Six drawers in each dresser need a rear wall, 3,000 a year. The drawer rides on two undermount slides, which hook into this wall.

Datum, in mm: x from the middle, y forwards from the outer (rear) face, z from the box's lower edge.

- The box is 722.5 wide outside, 698.5 inside and 152 high.
- Its sides start at y = 12, each with six tails: 8 long, 6 thick, 11.9 wide at the tip, slope 14 degrees, roots rounded to a radius of 1.5, centred at z = 16 to 136, pitch 24.
- The 6 thick bottom has its underside at z = 13 and carries 34 kg.
- The slide runners, 22 wide and 3 from each side's inner face, pass beneath the bottom with their tops at z = 13. The slide's standard wants the 35 next to each side's inner face free up to z = 13.
- Hooks, 5.8 across, enter 8 deep from the rear at x = -342.25 and 342.25, z = 24.
- A child's weight on the open drawer lifts this wall with about 20 N.

Ash 12 mm thick is enough for dovetails and for the hooks, and it is planed, routed lying flat and varnished.

Each end has six half-blind sockets, 8 mm deep from the inner face, so 4 mm of wood closes them at the rear. Their rounded ends come straight from the cutter. A groove 6 mm deep and 6.2 mm high holds the bottom, and leaves the wall through the lowest sockets, out of sight.

Two notches, 35 mm wide and 13 mm high, clear the runners. They end level with the bottom's underside, so the runners carry the bottom directly. Their corners have 3 mm radii for the router.

The hook holes are 6 mm across and 10 mm deep, drilled from the rear. They stop 2 mm short of the inside, and lie just above the groove.

The part in FreeCAD (millimetres):

```python
"""Box back."""

import math

import FreeCAD as App
import Part
from FreeCAD import Vector

WIDTH = 1645
OVERHANG = 5
BOARD, PLY = 18, 6  # stock thicknesses
POST = 68
FIT = 0.2
HALF = WIDTH / 2 - OVERHANG
OPENING = HALF - POST
BOX_T = 12
BOX_H = 152
RECESS = 13
BAY = OPENING - BOARD / 2
BOX_INSIDE = BAY - 42
BOX_W = BOX_INSIDE + 2 * BOX_T
NOTCH_W, NOTCH_R = 35, 3  # the standard's rear notch, from the inner face of a side
HOOK_D, HOOK_L, HOOK_IN, HOOK_Z = 6, 10, 7, RECESS + 11  # its hook hole, 7 from that face and 11 above the notch
TAIL_W, TAIL_L, TAIL_T, TAIL_R = 12, 8, 6, 1.5  # half-blind dovetails with round shoulders, routed with the boards lying flat
TAIL_ANGLE = 14
TAIL_PITCH = 24
TAIL_ZS = [RECESS + PLY / 2 + i * TAIL_PITCH for i in range(6)]
TOL = 1e-4


def socket(s, z):
    """A dovetail socket with a round end, as the cutter leaves it; it narrows along Y."""
    x = s * (BOX_W / 2 - TAIL_T)
    y = BOX_T - TAIL_L
    wide = TAIL_W / 2
    narrow = wide - TAIL_L * math.tan(math.radians(TAIL_ANGLE))

    def profile(points):
        points = [Vector(x, py, pz) for py, pz in points]
        return Part.Face(Part.makePolygon(points + points[:1]))

    straight = profile(
        [(y, z - wide), (y, z + wide), (BOX_T, z + narrow), (BOX_T, z - narrow)]
    ).extrude(Vector(s * 2 * TAIL_T, 0, 0))
    round_end = profile(
        [(y, z), (y, z + wide), (BOX_T, z + narrow), (BOX_T, z)]
    ).revolve(Vector(x, 0, z), Vector(0, -s, 0), 180)
    return straight.fuse(round_end)


def box_end():
    """The board, with sockets for the tails and a groove for the bottom."""
    board = Part.makeBox(BOX_W, BOX_T, BOX_H, Vector(-BOX_W / 2, 0, 0))
    for s in (-1, 1):
        for z in TAIL_ZS:
            board = board.cut(socket(s, z))
    board = board.removeSplitter()
    rims = []
    for edge in board.Edges:
        c = edge.CenterOfMass
        if (
            abs(c.y - BOX_T) < TOL
            and abs(c.x) < BOX_W / 2 - TOL
            and TOL < c.z < BOX_H - TOL
        ):
            rims.append(edge)
    board = board.makeFillet(TAIL_R, rims)
    groove = Part.makeBox(
        2 * BOX_W, BOX_T / 2, PLY + FIT, Vector(-BOX_W, BOX_T / 2, RECESS)
    )
    return board.cut(groove)


# notched over the runners, and drilled for their hooks
back = box_end()
for s in (-1, 1):
    x = s * (BOX_INSIDE - NOTCH_W) / 2
    notch = Part.makeBox(
        NOTCH_W, BOX_T, 2 * RECESS, Vector(x - NOTCH_W / 2, 0, -RECESS)
    )
    corners = [e for e in notch.Edges if abs(e.tangentAt(e.FirstParameter).y) > 0.9]
    back = back.cut(notch.makeFillet(NOTCH_R, corners))
    hook = Part.makeCylinder(
        HOOK_D / 2,
        HOOK_L,
        Vector(s * (BOX_INSIDE / 2 - HOOK_IN), 0, HOOK_Z),
        Vector(0, 1, 0),
    )
    back = back.cut(hook)

result = back.removeSplitter()
Part.show(result)
```
